- Swings ±110° in a robot's fork and carries the torch's roll bearings and bevel gears, in grease.
- Datum: where bend and roll axes cross.
- Fork: inner faces 44 mm either side, reaching 67 mm round the bend axis at the front. The prongs' upper edges run on backward, 63 mm above the axis at 48 mm behind it.
- Driven side: reducer output, 54 mm across, face at 39, with a 20 × 3 mm spigot. Six M4 on 30 mm, one 3 mm dowel. Peak 29 N m.
- Other side: bearing ring 61 × 5 mm, outer face at 39, under an 80 mm retainer with M3 screws on 69 mm. Inside it, a bevel pinion, 53 mm across, reaching in to 23.6.
- Front: bearing cup, 74 mm across, from 85.5 back to 44, M4 on 88 mm. Bevel wheel 63 mm across. Rear shaft seal 47 × 4 mm, starting at 6.
- A 20 mm torch cable enters from behind and bends at R60 round the bend axis.
- 300 a year.

The cable needs the space behind the bend axis, so the housing is a round front body with two ears and nothing between them. The slot is 42 mm wide and runs forward to 2 mm past the axis, so the cable bends round that axis and keeps its length.

The ears are 80 mm across and the housing is 84 mm wide between the prongs, 2 mm clear of each. Its flat sides continue to about 73 mm forward, past the fork's front. The full upward swing sets that length: with flats 3 mm shorter, the corners where they end bite into the prongs' upper edges from about 109°, by 0.6 mm at 110°. Now these corners lie 77.8 mm forward and 23.7 mm off the roll axis. At 110° they stand 77.8 × sin 110° − 23.7 × cos 70° = 65 mm above the bend axis and 49 mm behind it, where the prongs' edges are at 63 mm: 2 mm clear.

The driven ear is 14 mm thick, deep enough for blind M4 threads. At 29 N m each screw carries 29 / (6 × 0.015) = 322 N, within what clamping friction holds. The other ear has a 57 mm pocket for the pinion, with a deeper ring track for its teeth.

This hollow shape suits a cored sand casting in A356, which also keeps the arm's end light. Cup seat, 65 mm gear room and seal seat are bored in one set-up, so the roll axis runs true. Two M6 holes fill and vent the grease.

The part in CadQuery (millimetres):

```python
"""Wrist housing."""

import math
import cadquery as cq


def polar(r, angle):
    return r * math.cos(math.radians(angle)), r * math.sin(math.radians(angle))


def ring(count, d, first=0):
    return [polar(d / 2, first + 360 * k / count) for k in range(count)]


LEAD_IN = 0.5
SLIDE = 0.02
SHIM = 0.5  # nominal; chosen in steps of 0.02 to set the bevel mesh
RING_LEAD = (1.1, 3)  # the 20 degree lead-in of each bore that an O-ring enters: wide, deep
PRONG_SEAT = 50
WRIST_HALF, WRIST_EAR, WRIST_FLAT_END, WRIST_ROOM = 42, 40, 80, 65  # the flats end far enough forward to clear the prongs' upper edges at 110 degrees
WRIST_MOUTH, CABLE_SLOT, REAR_SEAL_Z, WRIST_FLOOR = 2, (-17, 25), 6, 17.5
PINION_WAY, PINION_TRACK = (57, 26), (35, 22.5)  # the bevel pinion's pocket: diameter, floor; the deeper track of its teeth: inside, floor
RETAINER = (80, 57.5, 3)  # clamps the ear bearing's outer ring on its shoulder: outside, bore, thick
CUP_D = 74
CUP_Z = (44, 86, 96)
CUP_FACE = CUP_Z[1] - SHIM
WRIST_BODY = [(0, -22, 0), (32, -22, 4), (45, 0, 40), (50, 36, 60), (50, CUP_FACE, 0), (0, CUP_FACE, 0)]  # radius, x, corner radius

SLOT_WIDTH, SLOT_DEPTH, DOT_D, DOT_DEPTH, REAMED = 3, 2, 3, 3, 0.2
FLAT_OUTPUT = (54, -11)
FLAT_SPIGOT = (20, 3)
EAR_BEARING = (50, 61, 5)
REAR_SEAL = (40, 47, 4)
EAR_Z = PRONG_SEAT + FLAT_OUTPUT[1]


def tap(part, face, at, m, pitch, thread):
    """Cuts tapped holes, with the core drilled two pitches deeper than the thread."""
    part = part.copyWorkplane(face).pushPoints(at).hole(m, thread)
    return part.copyWorkplane(face).pushPoints(at).hole(m - pitch, thread + 2 * pitch)


def wrist_body():
    points = [(x, r) for r, x, _ in WRIST_BODY]
    profile = cq.Sketch().polygon(points + points[:1])
    for r, x, corner in WRIST_BODY:
        if corner:
            profile = profile.vertices(cq.NearestToPointSelector((x, r, 0))).fillet(corner).reset()
    body = cq.Workplane("XY").placeSketch(profile).revolve(360, (0, 0, 0), (1, 0, 0))
    ears = cq.Workplane("XY").circle(WRIST_EAR).extrude(2 * WRIST_HALF).translate((0, 0, -WRIST_HALF))
    flat = (
        cq.Workplane("XZ", origin=(0, 60, 0))
        .polyline([(-60, WRIST_HALF), (WRIST_FLAT_END - 4, WRIST_HALF), (WRIST_FLAT_END + 12, 60), (-60, 60)])
        .close()
        .extrude(120)
        .edges(cq.NearestToPointSelector((WRIST_FLAT_END - 4, 0, WRIST_HALF)))
        .fillet(6)
    )
    return body.union(ears).cut(flat).cut(flat.mirror("XY"))


def cable_slot():
    """The torch cable's way between the ears."""
    length = WRIST_MOUTH + 2 * WRIST_EAR
    return (
        cq.Workplane("XY")
        .box(length, 120, CABLE_SLOT[1] - CABLE_SLOT[0])
        .edges("|Y")
        .fillet(3)
        .translate((WRIST_MOUTH - length / 2, 0, sum(CABLE_SLOT) / 2))
    )


# axis 6: cup seat, grease room, rear seal
axis_6 = (
    cq.Workplane("XY")
    .polyline([
        (WRIST_MOUTH - 2, 0),
        (WRIST_MOUTH - 2, REAR_SEAL[0] / 2 + 1),
        (REAR_SEAL_Z, REAR_SEAL[0] / 2 + 1),
        (REAR_SEAL_Z, REAR_SEAL[1] / 2),
        (WRIST_FLOOR - LEAD_IN, REAR_SEAL[1] / 2),
        (WRIST_FLOOR, REAR_SEAL[1] / 2 + LEAD_IN),
        (WRIST_FLOOR, WRIST_ROOM / 2),
        (CUP_Z[0] - 1, WRIST_ROOM / 2),
        (CUP_Z[0] - 1, CUP_D / 2),
        (CUP_FACE - RING_LEAD[1], CUP_D / 2),
        (CUP_FACE, CUP_D / 2 + RING_LEAD[0]),
        (CUP_FACE, 0),
    ])
    .close()
    .revolve(360, (0, 0, 0), (1, 0, 0))
)

# the driven ear
driven_ear = (
    cq.Workplane("XZ")
    .polyline([
        (0, EAR_Z - FLAT_SPIGOT[1] - 1),
        (FLAT_SPIGOT[0] / 2, EAR_Z - FLAT_SPIGOT[1] - 1),
        (FLAT_SPIGOT[0] / 2, EAR_Z - LEAD_IN),
        (FLAT_SPIGOT[0] / 2 + LEAD_IN, EAR_Z),
        ((FLAT_OUTPUT[0] + 1) / 2, EAR_Z),
        ((FLAT_OUTPUT[0] + 1) / 2, WRIST_HALF),
        (0, WRIST_HALF),
    ])
    .close()
    .revolve(360, (0, 0, 0), (0, 1, 0))
)

# the bearing ear, with the pinion's pocket
bearing_r = (EAR_BEARING[1] + SLIDE) / 2
bearing_ear = (
    cq.Workplane("XZ")
    .polyline([
        (0, PINION_WAY[1]),
        (PINION_TRACK[0] / 2, PINION_WAY[1]),
        (PINION_TRACK[0] / 2, PINION_TRACK[1]),
        (PINION_WAY[0] / 2, PINION_TRACK[1]),
        (PINION_WAY[0] / 2, EAR_Z - EAR_BEARING[2]),
        (bearing_r, EAR_Z - EAR_BEARING[2]),
        (bearing_r, EAR_Z - LEAD_IN),
        (bearing_r + LEAD_IN, EAR_Z),
        ((RETAINER[0] + 1) / 2, EAR_Z),
        ((RETAINER[0] + 1) / 2, WRIST_HALF),
        (0, WRIST_HALF),
    ])
    .close()
    .revolve(360, (0, 0, 0), (0, 1, 0))
    .mirror("XY")
)

part = wrist_body().cut(cable_slot()).cut(axis_6).cut(driven_ear).cut(bearing_ear)

# zero mark of the bend axis, between two dots
mark_face = cq.Workplane("XY", origin=(62, 0, WRIST_HALF))
part = part.copyWorkplane(mark_face).slot2D(12, SLOT_WIDTH).cutBlind(-SLOT_DEPTH)
part = part.copyWorkplane(mark_face).pushPoints([(0, -8), (0, 8)]).hole(DOT_D, DOT_DEPTH)

driven_face = cq.Workplane("XY", origin=(0, 0, EAR_Z))
bearing_face = cq.Workplane(cq.Plane((0, 0, -EAR_Z), (1, 0, 0), (0, 0, -1)))
cup_face = cq.Workplane("YZ", origin=(CUP_FACE, 0, 0))

# ear pin
part = part.copyWorkplane(driven_face).pushPoints([(15, 0)]).hole(3, 4)
part = part.copyWorkplane(driven_face).pushPoints([(15, 0)]).hole(3 - REAMED, 5)

# ear, retainer and cup screws
part = tap(part, driven_face, ring(6, 30, 30), 4, 0.7, 9.5)
part = tap(part, bearing_face, ring(6, 69, 30), 3, 0.5, 6.5)
part = tap(part, cup_face, ring(4, 88, 45), 4, 0.7, 9.5)

# fill and vent, between the prongs
part = part.copyWorkplane(cq.Workplane("XZ", origin=(33, -50, 0))).hole(6)

result = part
```
